Paint hoses run along the side of a robot's hollow nylon forearm and must enter the wrist through its middle. Design the lining that leads them in.

Datum is the centre of the forearm's wrist end. A 50 mm hole is drilled from the side at 22° to the forearm's axis, and meets that axis 30 mm inside the end. There the wrist's flat face begins, with a 45 mm hose mouth. At the other end, about 83 mm up the hole, it breaks out through the forearm's side, which slopes at roughly 43° and is 14.5 thick. Between the two the forearm is hollow, and three drive shafts turn inside.

The hose bundle is 32 mm across. Spray must not get in. The area is under electrostatic voltage. We build 100 a year.

Between the side wall and the wrist there is only open space with turning shafts, so the lining has to be a closed tube that bridges it. It must also insulate. Sintered PA12 does both, and makes the odd end shape without a tool.

The bore is 43 mm, which leaves the 32 mm bundle room to slide and turn, and nearly matches the wrist's 45 mm mouth. The outside is 49.4 mm in the 50 mm hole. Sintering holds about ±0.3 mm here, so a tube made for a close bond line of 0.06 all round, at 49.88 mm, could come out at 50.18 mm and not go in. At 49.4 mm the bond line is 0.15 to 0.45, filled with thickened two-part epoxy on roughened faces, and the wall is 3.2 mm. The side wall holds the tube over only 16 mm of its length, and the hole slants through that wall, so with this play the tube can tip about 10° toward square with the wall, and its inner end could set more than 10 mm off the wrist's mouth. A jig in the forearm's wrist end must hold it in line until the epoxy is hard.

The inner end is cut square to the forearm, not to the tube, so it lies parallel to the wrist's flat face. It stops 2 mm short of that face, and a 3 mm ring of closed-cell FKM sponge, cut to the same outline, is glued to it. The wrist squeezes the ring to 2 mm. If the tube itself met the face, one 0.3 mm too long would hold the wrist off its seat, and one 0.3 mm too short would leave a slit that lets spray through to the shafts. With the ring, such tubes only change the squeezed thickness to 1.7 or 2.3 mm, and it still seals. The outer end follows the forearm's skin exactly, so no rim stands out to catch hoses or paint. The bore's edge is rounded by 2 mm there, because the hoses bend in and slide over it, and a sharp edge can chafe them through.

CAD program (FreeCAD, mm):

```python
"""Hose guide.

The origin lies on the forearm's axis, 1002 mm short of the centre of its wrist end; x runs toward the wrist, and the hoses come in from the -y side.
"""

import math
import FreeCAD as App
import Part
from FreeCAD import Vector

OUTER_LENGTH = 1190  # from the origin, at the forearm's root, to where the wrist's first two axes cross
Y = Vector(0, 1, 0)
BOND = 0.3  # gap for epoxy, all round; sintering holds the outside to about 0.3 either way


def polar(r, angle):
    return r * math.cos(math.radians(angle)), r * math.sin(math.radians(angle))


def oblong(x0, x1, y0, y1, r):
    """The corner circles of a rounded rectangle."""
    return (x1 - r, y0 + r, r), (x1 - r, y1 - r, r), (x0 + r, y1 - r, r), (x0 + r, y0 + r, r)


ACROSS = App.Placement(Vector(0, 0, 0), App.Rotation(Vector(1, 1, 1), 120))  # a link's cross section
ROOT_END = 125
MOTOR_PLATE = 16
ARM_TOP = ROOT_END + MOTOR_PLATE
WRIST_TOP = 188  # from that crossing back to the forearm's wrist end
ARM_FOOT = OUTER_LENGTH - WRIST_TOP
WRIST_PILOT = (80, 30)  # the wrist's round boss, which enters the forearm and ends in the flat face: diameter, height
OUTER_ROWS = ((ARM_TOP - 30, -120, 128, -142, 124, 75), (ARM_TOP + 18, -120, 128, -142, 124, 75), (350, -12, 128, -132, 120, 42),
              (860, 2, 116, -104, 104, 42), (ARM_FOOT - 28, -104, 108, -104, 104, 102), (ARM_FOOT + 30, -104, 100, -104, 104, 100))  # x, y0, y1, z0, z1, corner
OUTER_CROWN = 0.1  # the flanks fall away from the middle
OUTER_BLEND = 22  # half the length over which a crease is rounded


def outer_arm_row(x):
    """The sizes of the outer arm's section at x, with the creases between the rows blended."""
    sizes = list(OUTER_ROWS[0][1:])
    slopes = [[0] * 5] + [[(v - u) / (b[0] - a[0]) for u, v in zip(a[1:], b[1:])] for a, b in zip(OUTER_ROWS, OUTER_ROWS[1:])]
    for row, before, after in zip(OUTER_ROWS, slopes, slopes[1:]):
        past = x - row[0]
        run = max(past, 0) if abs(past) > OUTER_BLEND else (past + OUTER_BLEND) ** 2 / (4 * OUTER_BLEND)
        sizes = [size + (b - a) * run for size, a, b in zip(sizes, before, after)]
    return sizes


def outer_arm_points(x):
    """Points round the section."""
    circles, points = oblong(*outer_arm_row(x)), []
    for k, (y, z, r) in enumerate(circles):
        spots = [(y, z, 90 * (k - 1) + 22.5 * step) for step in range(5)]
        spots += [(y + (circles[(k + 1) % 4][0] - y) * part, z + (circles[(k + 1) % 4][1] - z) * part, 90 * k) for part in (0.25, 0.5, 0.75)]
        points += [Vector(x, u, v) + Vector(0, *polar(r, angle)) for u, v, angle in spots]
    middle, half = (circles[0][0] + circles[2][0]) / 2, circles[1][1] + circles[1][2]
    crown = OUTER_CROWN * circles[1][1] / half
    return [point - Y * ((point.y - middle) * crown * (point.z / half) ** 2) for point in points]


def outer_arm_skin():
    """It runs a little past both end faces."""
    stations, count = 60, 48
    sections = []
    for k in range(stations + 1):
        path = Part.BSplineCurve()
        path.interpolate(Points=outer_arm_points(ARM_TOP - 10 + (ARM_FOOT - ARM_TOP + 20) * k / stations), PeriodicFlag=True)
        ring = path.toShape().discretize(Number=count + 1)[:count]
        section = Part.BSplineCurve()
        section.interpolate(Points=ring, PeriodicFlag=True, Parameters=[float(step) for step in range(count + 1)])
        sections.append(Part.Wire([section.toShape()]))
    return Part.makeLoft(sections, True, False, False, 8)


HOSE_WAY = App.Placement(Vector(ARM_FOOT - WRIST_PILOT[1], 0, 0), App.Rotation(Vector(0, 0, 1), 22)) * ACROSS  # the applicator's hoses lie along the scooped side and enter the wrist here, clear of the shafts
HOSE_WAY_DEPTH = 150
HOSE_GUIDE = (43, 50)  # lines that way, and keeps spray and hoses from the shafts: bore, outside
RING_GAP = 2  # left before the wrist's flat face for a glued-on ring of FKM sponge, which is 3 thick until the wrist squeezes it
MOUTH_ROUND = 2  # radius of the bore's outer edge, where the hoses bend in

bore, outside = HOSE_GUIDE
start, length = Vector(0, 0, -HOSE_WAY_DEPTH), HOSE_WAY_DEPTH + 20
tube = Part.makeCylinder(outside / 2 - BOND, length, start).cut(Part.makeCylinder(bore / 2, length, start))
guide = tube.transformed(HOSE_WAY.toMatrix()).common(outer_arm_skin())
guide = guide.cut(Part.makeBox(100, 200, 200, Vector(ARM_FOOT - WRIST_PILOT[1] - RING_GAP, -100, -100)))

# the bore's edge in the outer skin
skin_face = min(guide.Faces, key=lambda face: face.CenterOfMass.x)
mouth = min(skin_face.Wires, key=lambda wire: wire.Length)
result = guide.makeFillet(MOUTH_ROUND, mouth.Edges)
Part.show(result)
```
